- Passes a gear motor's torque to the plate of a slip clutch: 0.6 N·m at most, both ways, at 75 rpm.
- Datum: the gearhead's mounting face, positive along the shaft.
- Motor shaft: 4 mm, ends at 9.5, with a flat 0.5 mm deep over its last 7 mm.
- Clutch plate: 25 mm across, from 15.2 to 16.2, with two open slots 2.9 mm wide on a 20 mm circle. It must stay free to shift along the axis.
- Screw heads of the motor bracket end at 4.1. The clutch's own shaft begins at 10.
- Tube round it: 35 mm bore.
- Dry, but with lining dust. Needed: four a year.

There are 5.9 mm between the screw heads and the next shaft, so the driver is a plain disc 5 mm thick and 25 mm across. That leaves 0.4 mm on one side and 0.5 mm on the other. I turn it from aluminium and ream the bore to 4 mm.

Two hardened 2.5 mm pins, pressed into 2.48 mm holes on the 20 mm circle, reach into the plate's slots. Each carries 0.6 / 0.02 = 30 N. A pin can slide in its slot, so the plate follows the linings as they wear. Pressed to a gauge, the pins stand 8 mm off the face and 1.3 mm past the plate, which keeps their chamfers out of the contact.

An M3 set screw bears on the shaft's flat. Its thread lies at right angles to the pins, where the disc is whole, and is long enough to hide a 10 mm screw.

The model, in build123d:

```python
"""Clutch driver. Z runs along the motor shaft; the gearhead's mounting face, the brief's datum, is at z = 51."""

from math import cos, radians, sin
from build123d import *

LOW = (Align.CENTER, Align.CENTER, Align.MIN)
CHAMFER = 0.3
MOTOR_SHAFT_D = 4
CLUTCH_D, DRIVER_X, DRIVER_T = 25, 55.5, 5
PIN_PCD = 20
PIN_HOLE = 2.48


def radial(z, angle, radius):
    """On a drive piece: a point of its rim with Z pointing outward; the angle counts from its X."""
    way = Vector(cos(radians(angle)), sin(radians(angle)), 0)
    return Location(Plane(way * radius + Vector(0, 0, z), x_dir=(0, 0, 1), z_dir=way))


def ring(outside, inside, z, height):
    with BuildPart() as part:
        with BuildSketch(Plane.XY.offset(z)):
            Circle(outside / 2)
            Circle(inside / 2, mode=Mode.SUBTRACT)
        extrude(amount=height)
    return part.part


with BuildPart() as driver:
    add(ring(CLUTCH_D, MOTOR_SHAFT_D, DRIVER_X, DRIVER_T))
    chamfer(driver.edges().filter_by(GeomType.CIRCLE), CHAMFER)
    with Locations((0, 0, DRIVER_X)), PolarLocations(PIN_PCD / 2, 2, 90):
        Hole(PIN_HOLE / 2)
    with Locations(radial(DRIVER_X + DRIVER_T / 2, 0, 0)):
        Cylinder(3 / 2, CLUTCH_D, align=LOW, mode=Mode.SUBTRACT)  # M3 set screw

result = driver.part
```
